Under a ride's turning floor hang a brake caliper and a locking cylinder, around a fixed disc. Visitors' fingers must be kept out. Two equal pieces, fitted from left and right with the ride complete, close the space: 12 a year.

Datum: the yaw axis and the top of the fixed base. A fixed pedestal, 222 mm across, stands 25.4 mm high round the axis. Leave at least 25 mm between base and cover. The caliper's lowest point is at 29 mm. The disc reaches 160 mm out, caliper and lock 235 mm ahead and behind.

The cover turns with two floor rails, outer faces 175.4 mm from the axis, undersides at 75.3 mm. Each has three M5 rivet nuts at 100.7 mm, in line with the axis and 170 mm ahead and behind, with heads 1 mm proud. Outriggers, 25 mm wide, leave the rails 230 mm ahead and behind at the same height as the rails, with nuts and screw ends reaching 14.4 mm beneath them, 330 mm or more to the side of the axis. Cross tubes of the same section join the rails in line with the outriggers. There is no load but handling.

With only handling to bear, 1.52 mm aluminium sheet is enough, laser-cut and bent into an open pan. One shape serves both sides, turned half round.

The floor lies 25.4 mm over the base, just under the caliper. The two pans meet on the centre line with 1 mm between them. A half round cut-out of 230 mm diameter leaves 4 mm about the pedestal.

The side wall rises 88 mm, passes outside the rail and has three 5.5 mm holes for the rivet nuts. Its inner face rests on their heads. The end walls stand 243 mm from the axis, beyond caliper and lock, and stop 1 mm under the frame.

The outriggers would cut through the side wall, so its last 29 mm at each end is only 48.9 mm high, 1 mm under the outriggers. Ends 32 mm high would pass under the outriggers' nuts with the pan at its final height, but would leave an opening 18 mm high and 29 mm long under each outrigger, which lets a finger in. With the higher ends, the pan is slid in 15 mm low until it is past the nuts, and lifted; while low, it clears the nuts by 1.6 mm and the base by 10.4 mm. Relief gaps at the corners let the walls be bent without touching.

The part in CadQuery (millimetres):

```python
"""Guard pan. x = y = 0 is the yaw axis, and x points out to the side wall; z = 0 is the pan's underside, 25.4 over the top of the base."""

import math
import cadquery as cq

INCH = 25.4
GA16 = 1.52
T5 = 4.76
T10 = 9.53
CLEAR = {3: 3.4, 4: 4.5, 5: 5.5, 6: 6.6, 8: 9, 10: 11}  # clearance holes
BEAM = (2 * INCH, 3 * INCH, INCH / 8)  # box tube: wide, high, wall
SQUARE = (2 * INCH, 2 * INCH, 1.6)
BASE_TOP = 400
BEARER_TOP = BASE_TOP + BEAM[1]
TUBE = (1.625 * INCH, 1.6)  # outside, wall
TUBE_R = TUBE[0] / 2
RING = 950
CAGE_Z = 1460
RING_HALF = RING * math.sin(math.radians(60))
FOOT_X = 150
FOOT_TOP = CAGE_Z - RING_HALF - TUBE_R
DECK_TOP = FOOT_TOP - T10
FLOOR_TOP = DECK_TOP - T5
FLOOR_UNDER, FLOOR_Z = FLOOR_TOP - SQUARE[1], FLOOR_TOP - SQUARE[1] / 2
JOIST = (INCH, 2 * INCH, 1.6)
OUTRIGGER_FROM = FOOT_X + SQUARE[0] / 2
OUTRIGGER_Y = 230
PEDESTAL_D = 222
PAN_Z, PAN_Y, PAN_EYE = BEARER_TOP + INCH, OUTRIGGER_Y + JOIST[0] / 2, PEDESTAL_D + 8  # all that turns passes an inch over the base, which spares a finger
PAN_WALL, PAN_STEP, PAN_SCREW_Y = 88, OUTRIGGER_Y - 20, (-170, 0, 170)
UP = (False, True, False)  # from x and z, centred on y


RIVET_NUT_HT = 1  # head thickness

side, relief, high = OUTRIGGER_FROM + RIVET_NUT_HT + GA16, 2 * GA16 + 1, PAN_WALL
end = FLOOR_UNDER - PAN_Z - 1

# floor and side wall
wall_y = 2 * (PAN_Y - relief)
wall_inside = (
    cq.Workplane(origin=(0.5, 0, GA16))
    .box(side - GA16 - 0.5, wall_y, high - GA16, centered=UP)
    .edges("|Y and >X and <Z")
    .fillet(GA16)
)
wall = (
    cq.Workplane(origin=(0.5, 0, 0))
    .box(side - 0.5, wall_y, high, centered=UP)
    .edges("|Y and >X and <Z")
    .fillet(2 * GA16)
    .cut(wall_inside)
)

# floor and end walls
ends_x = side - relief - 0.5
ends_inside = (
    cq.Workplane(origin=(0.5, 0, GA16))
    .box(ends_x, 2 * (PAN_Y - GA16), end - GA16, centered=UP)
    .edges("|X and <Z")
    .fillet(GA16)
)
ends = (
    cq.Workplane(origin=(0.5, 0, 0))
    .box(ends_x, 2 * PAN_Y, end, centered=UP)
    .edges("|X and <Z")
    .fillet(2 * GA16)
    .cut(ends_inside)
)

steps = (
    cq.Workplane(origin=(side, 0, end))
    .pushPoints([(0, s * (PAN_STEP + PAN_Y) / 2) for s in (1, -1)])  # 1 under the outriggers, which keeps fingers out
    .rect(relief, PAN_Y - PAN_STEP)
    .extrude(high)
)
eye = cq.Workplane().circle(PAN_EYE / 2).extrude(GA16)
screws = (
    cq.Workplane("YZ", origin=(side, 0, FLOOR_Z - PAN_Z))
    .pushPoints([(y, 0) for y in PAN_SCREW_Y])
    .circle(CLEAR[5] / 2)
    .extrude(-GA16)
)

result = wall.union(ends).cut(steps).cut(eye).cut(screws)
```
